This is the load-bearing bone of a robot's upper arm; plastic shells hide it.

Take the shoulder axis and the face of the shoulder shaft's flange as datum. The flange is 40 mm across, with four M4 threads on a 30 mm circle. The elbow's spacer is 32 mm across, with five M4 threads on a 21 mm circle. Its axis is 245 mm along the arm and parallel to the shoulder's, and its face lies 55 mm further outboard. Both neighbours sit on the inboard side. The outer shell's screw bosses stand on the outboard side: two at the shoulder axis, 25 mm to each side, and two at 222 mm, 10 mm to each side. They take 2.9 mm tapping screws.

The worst load is a 50 N sideways pull at the forearm's tip, 488 mm along from the shoulder and 176 mm off the arm's line. One design should serve left and right. We need 1,000 pieces a year.

The two mounting faces are parallel but 55 mm apart, so a flat strip with two opposite bends does the job without joints. I laser-cut it from 10 mm aluminium. The 5052-H32 grade is chosen because it bends in this thickness, here round a 16 mm inside radius. The holes, 3.2 and 4.5 mm, are too small for the laser in this thickness, so they are drilled after bending.

The strip is 34 mm wide. The highest bending is where it leaves the shoulder: 50 N × 0.468 m = 23 N m on 34 × 10² / 6 = 567 mm³, or 41 MPa. The twist from the offset tip adds about 9 MPa of shear. The alloy yields near 190 MPa, so a harder pull still leaves the arm straight.

At the shoulder the strip widens to a pad 62 × 40 mm. It covers the flange and reaches the two shell screws, 25 mm out. The outline is symmetrical about its length, so the same piece turned over fits the other arm.

The model, in build123d:

```python
"""Upper spine. X runs along the arm from the shoulder axis, and Z outboard from the robot's middle: the flange's face is at Z = 173."""

import math
from build123d import *

UPPER_ARM_LENGTH = 245
SPINE_T = 10
SPINE_TOP = 173
SPINE_LOW = 228
UPPER_BOSSES = [(s, side * y, level + SPINE_T) for s, y, level in ((0, 25, SPINE_TOP), (222, 10, SPINE_LOW)) for side in (-1, 1)]
FLANGE_D = 40
FLANGE_CIRCLE = 30
SPINE_W = 34
SPINE_PAD = 62
SPINE_BEND = 16
ELBOW_CIRCLE = 21
ELBOW_SCREWS = 5
SIDES = (1, -1)  # the two faces of the sheet


def sin(degrees):
    return math.sin(math.radians(degrees))


def cos(degrees):
    return math.cos(math.radians(degrees))


def tan(degrees):
    return math.tan(math.radians(degrees))


def bent(spots, t, radius=None):
    """The edge view of a bent sheet with this middle line; the inside radius is one thickness, if none is given."""
    spots = [Vector(*spot) for spot in spots]
    ways = [(b - a).normalized() for a, b in zip(spots, spots[1:])]
    lefts = [Vector(-way.Y, way.X) * (t / 2) for way in ways]
    with BuildSketch(mode=Mode.PRIVATE) as view:
        with BuildLine():
            for side in SIDES:
                start = spots[0] + lefts[0] * side
                for k, corner in enumerate(spots[1:-1]):
                    setback = ((radius or t) + t / 2) * tan(ways[k].get_angle(ways[k + 1]) / 2)
                    flat = Line(start, corner - ways[k] * setback + lefts[k] * side)
                    start = corner + ways[k + 1] * setback + lefts[k + 1] * side
                    TangentArc(flat @ 1, start, tangent=ways[k])
                Line(start, spots[-1] + lefts[-1] * side)
            for end in (0, -1):
                Line(spots[end] + lefts[end], spots[end] - lefts[end])
        make_face()
    return view.sketch


def holes(d, spots):
    """A sketch of round holes."""
    return Sketch([Pos(*spot) * Face(Wire.make_circle(d / 2)) for spot in spots])


def circle_of(d, count, first=0):
    return [(d / 2 * cos(first + 360 * k / count), d / 2 * sin(first + 360 * k / count)) for k in range(count)]


top, low = SPINE_TOP + SPINE_T / 2, SPINE_LOW + SPINE_T / 2
with BuildPart() as spine:
    extrude(Plane.XZ * bent([(0, top), (27, top), (200, low), (UPPER_ARM_LENGTH + 17, low)], SPINE_T, SPINE_BEND), amount=SPINE_W / 2, both=True)
    with BuildSketch(Plane.XY.offset(SPINE_TOP)):
        SlotOverall(SPINE_PAD, FLANGE_D, rotation=90)
    extrude(amount=SPINE_T)
    with BuildSketch(Plane.XY.offset(SPINE_TOP)):
        add(holes(4.5, circle_of(FLANGE_CIRCLE, 4, 45) + [(UPPER_ARM_LENGTH + x, y) for x, y in circle_of(ELBOW_CIRCLE, ELBOW_SCREWS)]))
        add(holes(3.2, [spot[:2] for spot in UPPER_BOSSES]))
    extrude(amount=100, mode=Mode.SUBTRACT)

result = spine.part
```
